A rubber track turns up from the ground round a pair of discs, one on each end of a common axle that turns with them. Design the disc. Distances are from the track's middle plane.
- Running diameter 140 mm.
- Guide lugs run between 22 and 40 mm; the belt's edge is at 75 mm.
- Axle: 19.96 mm, with its seat ending at 66 mm, then an M12 thread with a 30 mm washer and nut.
- Inner side: the disc is clamped against a bearing's inner ring, 28.6 mm outside, whose face is at 28 mm.
- Load: about 1.25 kN a disc from the track's pull.
- Grit, water; unsprung, so weight counts.
- 400 a year.

Weight and water point to aluminium, 6061-T6, turned from bar and painted. The disc proper runs from 43 to 67 mm, a 24 mm wide tread that stays 3 mm clear of the lugs and inside the belt's edge.

A 28 mm boss reaches in to the bearing and touches only its inner ring. Outside, the disc ends 1 mm past the axle's seat, so the nut clamps disc and bearing and not the axle's step.

The outer face is recessed 10 mm between a 6 mm rim and a 36 mm centre, which leaves full metal under the washer. Six 32 mm holes go through the 14 mm web that remains, on a circle of 42 mm radius. They leave 10 mm spokes between them and let mud fall out. Recess and holes are milled after turning.

The part in OpenSCAD (millimetres):

```openscad
// Lower idler.

$fn = 180;

LOWER_D = 140;
PLATE_T = 6;
FORK_U = 22;
HUB_U = FORK_U + PLATE_T;
DISC_U = 43;
DISC_W = 24;
DISC_RIM = 6;
DISC_BOSS = 36;
HUB_D = 28;
BORE_D = 20;
EDGE = 1;
eps = 0.01;

function lightening_radius(d) = (d - 2 * DISC_RIM + DISC_BOSS) / 4 + 1;

// Half section; outer corners get a lead-in chamfer.
module disc_section(d, hub) {
    top = DISC_U + DISC_W;
    polygon([
        [BORE_D / 2 + EDGE, hub],
        [HUB_D / 2 - EDGE, hub],
        [HUB_D / 2, hub + EDGE],
        [HUB_D / 2, DISC_U],
        [d / 2 - EDGE, DISC_U],
        [d / 2, DISC_U + EDGE],
        [d / 2, top - EDGE],
        [d / 2 - EDGE, top],
        [BORE_D / 2 + EDGE, top],
        [BORE_D / 2, top - EDGE],
        [BORE_D / 2, hub + EDGE]
    ]);
}

module annulus(outside, inside) {
    difference() {
        circle(d = outside);
        circle(d = inside);
    }
}

// A turned disc with a milled recess and lightening holes.
module idler_disc(d, hub, depth, holes) {
    difference() {
        rotate_extrude() disc_section(d, hub);

        translate([0, 0, DISC_U + DISC_W - depth])
            linear_extrude(depth + eps)
                annulus(d - 2 * DISC_RIM, DISC_BOSS);

        for (i = [0:5])
            rotate([0, 0, 90 + i * 60])
                translate([lightening_radius(d), 0, DISC_U - 1])
                    cylinder(d = holes, h = DISC_W + 2);
    }
}

idler_disc(LOWER_D, HUB_U, 10, 32);
```
